The top of a robot's body shell needs a rim that finishes its cut edge and gives the deck cover something to seal on. This piece is the far front quarter, from the middle of the nose to 10 behind the robot's middle, and meets other pieces at both ends.

From the floor under the robot's middle: the shell's edge is 425 high, 243 ahead and 195 out, with a corner radius of 69 and a 3 mm wall. It leans inward, 25° at the nose and 9° at the side. The deck cover is 3 thick with its top at 437, and rests on a plate at 434 that reaches 205 ahead and 150 out. The cover's edge lies 9.4 inside the shell's outline carried up to 437. Under that edge goes a foam gasket, 6.2 wide and 3 thick, to be squeezed to 2.

Washing water must not get in. There is no load beyond the gasket and a leaning hand. We need 50 each year.

The gasket fixes the seat. With the cover's underside at 434 mm and 2 mm of squeezed foam, the seat lies at 432. I make it 7 mm wide, a little more than the foam. The wall outside it rises to 437, level with the cover, and leaves a gap of 0.4 mm round the cover's edge.

The outside starts flush with the shell at 425 and leans in to 5 mm inside the shell's outline at the top, so the cut edge disappears. Below, a lip reaches 5 mm down inside the shell with 0.6 mm of play. It holds the piece roughly in place while the adhesive sets. Its play is more than the 0.4 mm gap round the cover, so the cover is fastened on its plate before the adhesive hardens, with 0.4 mm shims round its edge. The same adhesive fills the joints at both ends: a dry one would let water in below the gasket.

The section follows a corner whose lean changes from nose to side. Printing in PA12 gives that without a tool for 50 pieces a year, and paint closes the surface. The inner edge stays clear of the plate under the cover.

The part in CadQuery (millimetres):

```python
"""Far front deck trim."""

import math
import cadquery as cq

ARM_Z = 434
GASKET_GAP = 2
WALL = 3
WAIST = 238
WAIST_H = 18
SHELL_TOP = 425
DECK_T = 3
DECK_Z = ARM_Z + DECK_T
# the shell's outline at 256 high; nose, tail and side lean in degrees
UPPER = dict(front=-299, rear=289, half=222, nose=11, bow=1250, tail=2, side=9, front_r=80, rear_r=55, taper=15)
DIP_X = 10
DECK_TRIM = dict(inset=5, rebate=9, inner=16, lip=5)


def tan(angle):
    return math.tan(math.radians(angle))


def cos(angle):
    return math.cos(math.radians(angle))


def plan(z, x0, x1, half, front_r, rear_r):
    """A level outline with one radius at the front corners and another at the rear."""
    outline = (
        cq.Sketch()
        .rect(x1 - x0, 2 * half)
        .vertices("<X")
        .fillet(front_r)
        .reset()
        .vertices(">X")
        .fillet(rear_r)
        .reset()
    )
    return outline.moved(cq.Location(cq.Vector((x0 + x1) / 2, 0, z)))


def upper_front(z):
    rise = z - WAIST - WAIST_H
    return UPPER["front"] + rise * tan(UPPER["nose"]) + rise**2 / UPPER["bow"]


def upper_slope(z):
    return math.degrees(math.atan(tan(UPPER["nose"]) + 2 * (z - WAIST - WAIST_H) / UPPER["bow"]))


def upper_rear(z):
    return UPPER["rear"] - (z - WAIST - WAIST_H) * tan(UPPER["tail"])


def upper_half(z):
    return UPPER["half"] - (z - WAIST - WAIST_H) * tan(UPPER["side"])


def upper_plan(z, inset=0, at=None):
    s = UPPER
    return plan(
        at or z,
        upper_front(z) + inset / cos(upper_slope(z)),
        upper_rear(z) - inset / cos(s["tail"]),
        upper_half(z) - inset / cos(s["side"]),
        s["front_r"] - (z - WAIST - WAIST_H) / s["taper"] - inset,
        s["rear_r"] - inset,
    )


def deck_trim():
    t, top = DECK_TRIM, DECK_Z
    outside = cq.Workplane("XY").placeSketch(upper_plan(SHELL_TOP), upper_plan(top, t["inset"])).loft()
    lip = cq.Workplane("XY").placeSketch(upper_plan(SHELL_TOP, WALL + 0.6)).extrude(-t["lip"])
    rebate = cq.Workplane("XY").placeSketch(upper_plan(top, t["rebate"], at=ARM_Z - GASKET_GAP)).extrude(10)
    opening = cq.Workplane("XY").placeSketch(upper_plan(top, t["inner"])).extrude(-30)
    return outside.union(lip).cut(rebate).cut(opening)


def make_far_front_deck_trim():
    """The far half of the trim, before the cut at DIP_X. The front is -x."""
    quarter = cq.Workplane("XY", origin=(DIP_X - 400, 0, 400)).box(400, 400, 100, centered=False)
    return deck_trim().intersect(quarter)


result = make_far_front_deck_trim()
```
